At the outer end of a motion platform's leg, a hollow piston rod 75 mm outside and 60 mm inside must be closed and given a face for a fork. The fork's flat base has four clearance holes for M10 screws at ±13 mm on both axes, from which the screws stand out 15.5 mm, and a central hole for a 10 mm dowel, 11 mm deep. The rod's end lies 12 mm behind that face. The joint takes 28 kN of push and pull, a 97 kN push in a crash and about 100 N m of twist from the screw inside, for some 10,000 hours, in halls with dust and splashes. Nothing may stand out beyond the rod's 75 mm, because a gland slides over it in assembly. 240 are made a year.

A weld makes the permanent closed joint, so the plug is S355, turned from bar. A 59.9 mm spigot reaches 20 mm into the rod and centres the plug. The 12 mm rim is 74.9 mm across, inside the rod's own size.

A 6.5 mm bevel on the rim leaves a 1 mm root and is filled flush with weld. At 28 kN it carries about 28,000 / (π × 68 × 6.5) = 20 MPa, and in a crash 70 MPa.

The four M10 threads are 19 mm deep and take 7 kN each in pull. With the tap drill running 4.5 mm deeper, they end 8.5 mm short of the inner face, so the rod stays shut. The dowel hole in the middle is reamed to 9.98 mm for a press fit and centres the fork. These holes are drilled last, after welding, so that the fork's angle can be set to the rod.

The model, in build123d:

```python
"""Rod plug."""

from build123d import *

PITCH = {3: 0.5, 4: 0.7, 5: 0.8, 6: 1, 8: 1.25, 10: 1.5, 12: 1.75, 16: 2, 20: 2.5}
TAP_DRILL = {3: 2.5, 4: 3.3, 5: 4.2, 6: 5, 8: 6.8, 10: 8.5, 12: 10.2, 16: 14, 20: 17.5}
SLIP = 0.1
LEAD = 1
DOWEL = 10
DOWEL_HOLE = 11
DOWEL_SEAT = DOWEL - 0.02
FORK_SCREW, FORK_SCREW_AT = 10, 13
ROD_D, ROD_BORE = 75, 60  # a cut length of chromed hollow piston rod, f7 outside and honed H9 inside
PLUG_RIM, PLUG_DEEP, WELD_ROOT = 12, 32, 1
DOWN = (Align.CENTER, Align.CENTER, Align.MAX)


def square(half):
    return [(half, half), (-half, half), (-half, -half), (half, -half)]


def contour(*corners):
    """A turned outline as (radius, z), from corners (diameter, z) or (diameter, z, chamfer) in order round the section."""
    points, out = [Vector(c[0] / 2, c[1]) for c in corners], []
    for k, (corner, p) in enumerate(zip(corners, points)):
        neighbours = (points[k - 1], points[(k + 1) % len(points)])
        out += [p + (q - p).normalized() * corner[2] for q in neighbours] if len(corner) > 2 else [p]
    return [(round(p.X, 4), round(p.Y, 4)) for p in out]


def sketch(points, plane=Plane.XY, radius=0):
    with BuildSketch(plane) as outline:
        Polygon(*points, align=None)
        if radius:
            fillet(outline.vertices(), radius)
    return outline.sketch


def spin(profile):
    revolve(sketch(profile, Plane.XZ), Axis.Z)


def above(points, z):
    """Places on a face that looks up; features go down from it."""
    return Locations(*[(x, y, z) for x, y in points])


def drilled(d, depth):
    Cylinder(d / 2, depth, align=DOWN, mode=Mode.SUBTRACT)


def tapped(d, depth):
    """A blind thread, with three pitches of tap drill under it."""
    drilled(d, depth)
    drilled(TAP_DRILL[d], depth + 3 * PITCH[d])


FORK_SCREWS = square(FORK_SCREW_AT)
FORK_SCREW_DEPTH = 19
PLUG_SPIGOT = ROD_BORE - SLIP
PLUG_OD = ROD_D - SLIP
PLUG_WELD = (PLUG_OD - PLUG_SPIGOT) / 2 - WELD_ROOT
ROD_PLUG = contour((0, -PLUG_DEEP), (PLUG_SPIGOT, -PLUG_DEEP, LEAD), (PLUG_SPIGOT, -PLUG_RIM), (PLUG_OD, -PLUG_RIM, PLUG_WELD), (PLUG_OD, 0, 1.5), (0, 0))

with BuildPart() as plug:
    spin(ROD_PLUG)
    with above(FORK_SCREWS, 0):
        tapped(FORK_SCREW, FORK_SCREW_DEPTH)
    with above([(0, 0)], 0):
        drilled(DOWEL_SEAT, DOWEL_HOLE)

result = plug.part
```
